The rotating top of a drone's outrunner motor: it joins magnet ring, shaft and propeller. Datum: the centre of its top face, where the propeller sits; depths run downward.

- Shaft: 20 mm, pressed in, with a 24 mm head above the face.
- Propeller: four M5 screws at (±14, ±11) mm, reaching 9 mm deep. Its two blade bolts stand out below its seat at (±38, 0) mm, with 16 mm washers, M8 locknuts and ends 15 mm deep.
- Magnet ring: 150 mm outside, 146 mm bore. Its end lies 3 mm deep; six M3 screws enter radially at 7 mm, 60° apart.
- Upper bearing's inner ring: its face is 21 mm deep, and the part rests on it.
- Fixed parts to clear: a bearing post with its top 18 mm deep, 56 mm outside and open to 36 mm; coils 13 mm deep, between radii of 51 and 66 mm.
- 37 N m peak, 520 N thrust, 2,200 rpm.
- The coils need cooling air through it. Spray gets in.
- 2,000 a year.

Bore, ring seat and bearing face must run true to each other at 2,200 rpm, so all are turned in one chucking from 6061-T6 bar. The ring's spigot is 145.94 mm across, 0.06 mm under its bore, with a 3 mm lip above it.

Most of the disc can be open for air. Six windows are milled between radii of 29 and 68 mm, leaving spokes 8 mm wide and 11 mm deep. The peak torque puts 37 / (6 × 0.073) = 84 N on each spoke's end. Over 44 mm that gives about 32 MPa at the root, and 6 mm corner radii ease it.

The first spoke stands 30° from the x axis, so that the blade bolts' nuts lie in two of the windows; their washers clear the inner edge by 1 mm. The spokes point at the ring's screws. The rim is only 5 mm thick, but there the M3 threads run on into the spoke and get 8 mm.

The web's underside clears the coils by 2 mm, and the hub clears the post by 1.5. The M5 threads are 11 mm deep and blind. Twelve shallow notches are cut in the rim. Anodising protects it from the spray.

The model, in CadQuery:

```python
"""Bell top. Spoked, so that the propeller draws air through the coils. z runs upward, and the top face lies at z = 102."""

from math import cos, radians, sin
import cadquery as cq

TAP_DRILL = {3: 2.5, 4: 3.3, 5: 4.2, 6: 5.0, 8: 6.8}
PITCH = {3: 0.5, 4: 0.7, 5: 0.8, 6: 1.0, 8: 1.25}
MOUNT_TOP = 38
POST_TOP = 84
BEARING, SPACER_L = (20, 42, 12), 19  # 6004 with two seals
BELL_D = 150
BELL_BORE = 146
BELL_TOP = 102
BELL_LIP = 3
BELL_WEB = 91
BELL_SCREW_Z, SPOKES = 95, 6
BELL_NOTCHES, BELL_NOTCH = 12, (8, 2)  # round the rim: width, depth
HUB_SCREWS = [(x, y) for x in (-14, 14) for y in (-11, 11)]


def tapped(body, plane, points, size, depth, above=1):
    """A metric coarse thread. A blind one is drilled three pitches deeper."""
    start = cq.Workplane(plane).workplane(offset=above)
    return (
        body.copyWorkplane(start)
        .pushPoints(points)
        .cboreHole(TAP_DRILL[size], size, depth + above, depth + 3 * PITCH[size] + above)
    )


def polar(r, angle):
    return r * cos(radians(angle)), r * sin(radians(angle))


BEARING_TOP = MOUNT_TOP + 2 * BEARING[2] + SPACER_L
BELL_SPIGOT = (BELL_BORE - 0.06) / 2
BELL_OUTSIDE = [(12.5, BEARING_TOP), (13, BEARING_TOP + 0.5), (13, POST_TOP + 1.5), (23, POST_TOP + 1.5), (24, POST_TOP + 2.5), (24, BELL_WEB), (BELL_SPIGOT - 0.6, BELL_WEB), (BELL_SPIGOT, BELL_WEB + 0.6),
                (BELL_SPIGOT, BELL_TOP - BELL_LIP), (BELL_D / 2, BELL_TOP - BELL_LIP), (BELL_D / 2, BELL_TOP - 1), (BELL_D / 2 - 1, BELL_TOP)]
BELL_INSIDE = [(BEARING[0] / 2 + 0.5, BELL_TOP), (BEARING[0] / 2, BELL_TOP - 0.5), (BEARING[0] / 2, BEARING_TOP + 1), (BEARING[0] / 2 + 0.6, BEARING_TOP)]


def bell_windows():
    height = BELL_TOP - BELL_WEB
    inner = 20  # the spokes start inside the hub, clear of each other
    web = cq.Workplane("XY", origin=(0, 0, BELL_WEB))
    spokes = (
        web.polarArray((BELL_D / 2 + inner) / 2, 0, 360, SPOKES)
        .rect(BELL_D / 2 - inner, 8)
        .extrude(height)
    )
    return (
        cq.Workplane("XY", origin=(0, 0, BELL_WEB))
        .circle(BELL_SPIGOT - 5)
        .circle(29)
        .extrude(height)
        .cut(spokes)
        .edges("|Z")
        .fillet(6)
        .rotate((0, 0, 0), (0, 0, 1), 30)
    )


body = (
    cq.Workplane("XZ")
    .polyline(BELL_OUTSIDE + BELL_INSIDE)
    .close()
    .revolve(360, (0, 0, 0), (0, 1, 0))
    .cut(bell_windows())
)

body = (
    body.copyWorkplane(cq.Workplane("XY", origin=(0, 0, BELL_TOP)))
    .polarArray(BELL_SPIGOT - 2, 180 / BELL_NOTCHES, 360, BELL_NOTCHES)
    .rect(14, BELL_NOTCH[0])
    .cutBlind(-BELL_NOTCH[1])
)

body = tapped(body, cq.Plane(origin=(0, 0, BELL_TOP)), HUB_SCREWS, 5, 11)
for a in range(30, 360, 360 // SPOKES):
    side = cq.Plane(origin=(*polar(BELL_SPIGOT, a), BELL_SCREW_Z), xDir=(0, 0, 1), normal=(*polar(1, a), 0))
    body = tapped(body, side, [(0, 0)], 3, 8)

result = body
```
